A stepper motor's rotor shaft drives the machine directly. Positions are from the mounting face; plus is toward the tip.

- Output: 14 mm (0 to −0.013), out to +40, with a 5 x 25 mm key to DIN 6885. A seal runs on it from 0 to −3.
- Two ball bearings, 15 mm bore and 11 mm wide, at −5 to −16 and −147.5 to −158.5. The front inner ring locates the shaft.
- Rotor cores of 22.04 mm bore and ring magnets of 22.2 mm bore, at −23 to −141; the cores are keyed by tabs 3.94 mm wide. A ring of 21 mm bore and 5 mm length is pressed on behind them.
- The magnets are magnetised along the axis; the shaft must not short them.
- They pull the rotor aside with up to 17 kN per mm of offset.
- An encoder hub, 8 mm bore and 9.5 mm long, seats at −168 and is held by a set screw. A cover closes the space at −179.5.
- Loads: 12 N m, 100 N across the tip, 10 N along it.

The magnets decide the material. Austenitic stainless steel carries almost no flux past them, and 303 is the grade that turns freely. The shaft is turned between collet and centre, then milled, and its seats are ground.

- Diameters step down both ways from a 25 mm collar, so every part slides on from its own end. The cores stop on the collar, the front bearing on a 20 mm shoulder.
- On 22 mm under the cores, the shaft has about 59 kN/mm over the 142.5 mm bearing span, more than three times the rate at which the pull grows.
- At the keyway, taken as an 11 mm round, full torque and tip load together give about 82 MPa.
- Both journals are 15.01 mm, a light press in the bearings.
- A straight knurl grips the end ring. It starts 0.5 mm inside the last core, so the ring meets the core before the step.
- The tail is an 8 mm stub, 10 mm long, with a flat so that the set screw's burr can't jam the hub.

CAD program (build123d, mm):

```python
"""Shaft."""

import math
from build123d import *

LEAD_IN = 0.5
BEARING_ID = 15
BEARING_W = 11
FRONT_BEARING_AT = -16
REAR_BEARING_AT = -158.5
SHEET = 0.5
STATOR_SHEETS = 236
STACK_L = STATOR_SHEETS * SHEET
STACK_FRONT_AT = -23  # the cores stop here, on the collar
STACK_REAR_AT = STACK_FRONT_AT - STACK_L
END_RING_ID = 21
SHAFT_D = 14
SHAFT_OUT = 40
SHAFT_H6 = 0.01
TIP_CHAMFER = 1
CENTRE_D = 2.4
JOURNAL_M5 = 0.01
FRONT_JOURNAL_AT = -4.5
SHOULDER_D = 20  # bears on the front inner ring
COLLAR_AT = -18
COLLAR_D = 25
CORE_SEAT_D = 22  # stiff against the magnets' side pull
KNURL_AT = STACK_REAR_AT + SHEET  # the end ring presses on the cores before it meets this step
KNURL_PRESS = 0.04  # the knurl's crests stand 0.1 above this
NECK_AT = -159.5
NECK_D = 12
STUB_AT = -168  # the disc hub seats on this shoulder
STUB_D = 8
STUB_PLAY = 0.02
SHAFT_END_AT = -178
FLAT_DEEP = 0.5
FLAT_L = 7
KEY_W = 5
KEYWAY_P9 = 0.03
KEY_L = 25
KEY_DEEP = 3
KEY_AT = 24
CORE_KEY_W = 4
CORE_KEY_DEEP = 1.4


def section(corners, plane=Plane.XY):
    """A face through corners (x, y) or (x, y, radius)."""
    with BuildSketch() as face:
        Polygon(*[corner[:2] for corner in corners], align=None)
        for x, y, radius in [corner for corner in corners if len(corner) > 2]:
            fillet(face.vertices().sort_by_distance((x, y, 0))[0], radius)
    return plane * face.sketch


def half_section(corners):
    """Half of a round piece's section, from corners (radius, z)."""
    return section(corners, Plane.XZ)


def shaft_steps():
    """The shaft's diameters from its tip to its tail: (diameter, from, to, chamfer at the free end)."""
    journal = BEARING_ID + JOURNAL_M5
    rear_shoulder = REAR_BEARING_AT + BEARING_W
    return [(SHAFT_D - SHAFT_H6, SHAFT_OUT, FRONT_JOURNAL_AT, TIP_CHAMFER), (journal, FRONT_JOURNAL_AT, FRONT_BEARING_AT, LEAD_IN / 2), (SHOULDER_D, FRONT_BEARING_AT, COLLAR_AT, 0),
            (COLLAR_D, COLLAR_AT, STACK_FRONT_AT, LEAD_IN), (CORE_SEAT_D, KNURL_AT, STACK_FRONT_AT, LEAD_IN / 2), (END_RING_ID + KNURL_PRESS, rear_shoulder, KNURL_AT, LEAD_IN / 2),
            (journal, NECK_AT, rear_shoulder, LEAD_IN), (NECK_D, STUB_AT, NECK_AT, LEAD_IN / 2), (STUB_D - STUB_PLAY, SHAFT_END_AT, STUB_AT, LEAD_IN)]


# The straight knurl under the end ring is drawn smooth
with BuildPart() as shaft:
    for diameter, start, end, edge in shaft_steps():
        r, lead = diameter / 2, math.copysign(edge, end - start)
        revolve(half_section([(0, start), *([(r - edge, start), (r, start + lead)] if edge else [(r, start)]), (r, end), (0, end)]), Axis.Z)
    # centre holes
    for end, way in ((SHAFT_OUT, -1), (SHAFT_END_AT, 1)):
        revolve(half_section([(0, end), (CENTRE_D / 2, end), (0, end + way * CENTRE_D / 2 / math.tan(math.radians(30)))]), Axis.Z, mode=Mode.SUBTRACT)
    # keyways for the output key and the cores' tabs, and the flat for the disc hub
    with BuildSketch(Plane.YZ.offset(SHAFT_D / 2 - KEY_DEEP)):
        with Locations((0, KEY_AT)):
            SlotOverall(KEY_L, KEY_W - KEYWAY_P9, rotation=90)
    with BuildSketch(Plane.YZ.offset(CORE_SEAT_D / 2 - CORE_KEY_DEEP)):
        with Locations((0, (STACK_FRONT_AT + REAR_BEARING_AT + BEARING_W) / 2)):
            SlotCenterToCenter(STACK_FRONT_AT - REAR_BEARING_AT - BEARING_W, CORE_KEY_W, rotation=90)
    with BuildSketch(Plane.YZ.offset(STUB_D / 2 - FLAT_DEEP)):
        with Locations((0, SHAFT_END_AT)):
            Rectangle(STUB_D, 2 * FLAT_L)
    extrude(amount=COLLAR_D, mode=Mode.SUBTRACT)

result = shaft.part
```
